- One piece a year, at the rear end of a walking robot's frame.
- It holds two lengthwise 4 mm rods at their distance, one above the other, and shuts the battery in.
- Datum: the lower rod's axis, at the rear face of the frame bar that the piece stands against.
- The upper rod is 39 mm above the datum.
- The upper rod ends 17 mm behind that face and the lower one 25 mm.
- The battery slides out to the rear above the upper rod. Its underside is 43 mm above the datum. It is 17.5 mm high with a half-round end, whose tip stops 0.5 mm short of the face.
- The piece must come off to the rear with a hand tool whenever the battery is changed.
- Load: the 118 g battery pushing rearward, doubled for a jolt, and part of the weight of the frame's rear end.

This piece is a spacer, a gate and a small column at once, and a plain acetal block does all three. I mill it 10 mm wide, 59 mm tall and 12 mm thick. The thickness leaves 5 mm of the shorter rod showing behind it and gives each rod a long seat.

The two seats are 4.1 mm through holes, 39 mm apart, so the block slides off to the rear. One M3 set screw from the top holds the upper rod and one from below holds the lower. Both can be reached without taking anything else off.

The top ends 51 mm above the lower rod. That is just under the middle of the battery's rounded end, which therefore meets the block almost at its tip. The push is only about 2.3 N, so nothing needs to be stronger. The corners have a 1 mm radius.

CAD program (build123d, mm):

```python
"""Upright. y runs up and z to the rear. The origin is 40 mm below the lower rod's axis and 6 mm behind the frame bar's face, halfway through the thickness.
KEEL_Z is the lower rod's height and STUD_Z the upper one's. The block fits either way round; it slides on most easily with the seats' lead-ins toward the bar."""

from collections import namedtuple
from math import radians, tan
from build123d import *

PITCHES = {2: 0.4, 2.5: 0.45, 3: 0.5}
ROD_HOLE = 4.1
LEAD_IN = 0.3
KEEL_Z = 40
STUD_Z = 79
UPRIGHT_W, UPRIGHT_T, UPRIGHT_Z = 10, 12, (32, 91)
Bore = namedtuple("Bore", "at along d depth kind through lead_in", defaults=["drill", False, LEAD_IN])


def bore_cutters(bores):
    """The room of each hole, with the drill's point and, on rod and pin seats, a lead-in."""
    cutters = []
    for bore in bores:
        r = bore.d / 2
        mouth = [(r + bore.lead_in, 0), (r, bore.lead_in)] if bore.kind in ("seat", "ream") else [(r, 0)]
        core = r - PITCHES[bore.d] / 2 if bore.kind == "tap" else r
        run_out = [(core, bore.depth), (core, bore.depth + 1.5)] if bore.kind == "tap" else []
        tip = (run_out[-1][1] if run_out else bore.depth) + core / tan(radians(59))
        outline = Wire.make_polygon([(x, 0, z) for x, z in [(0, 0), *mouth, (r, bore.depth), *run_out, (0, tip)]])
        cutters.append(Plane(bore.at, z_dir=bore.along) * Solid.revolve(Face(outline), 360, Axis.Z))
    return cutters


UPRIGHT_BORES = [Bore((0, z, UPRIGHT_T / 2), (0, 0, -1), ROD_HOLE, UPRIGHT_T, "seat") for z in (KEEL_Z, STUD_Z)] + [
    Bore((0, UPRIGHT_Z[1], 0), (0, -1, 0), 3, UPRIGHT_Z[1] - STUD_Z - 0.8, "tap"), Bore((0, UPRIGHT_Z[0], 0), (0, 1, 0), 3, KEEL_Z - UPRIGHT_Z[0] - 0.8, "tap")]

with BuildPart() as part:
    with BuildSketch():
        with Locations((0, sum(UPRIGHT_Z) / 2)):
            RectangleRounded(UPRIGHT_W, UPRIGHT_Z[1] - UPRIGHT_Z[0], 1)
    extrude(amount=UPRIGHT_T / 2, both=True)
    add(bore_cutters(UPRIGHT_BORES), mode=Mode.SUBTRACT)

result = part.part
```
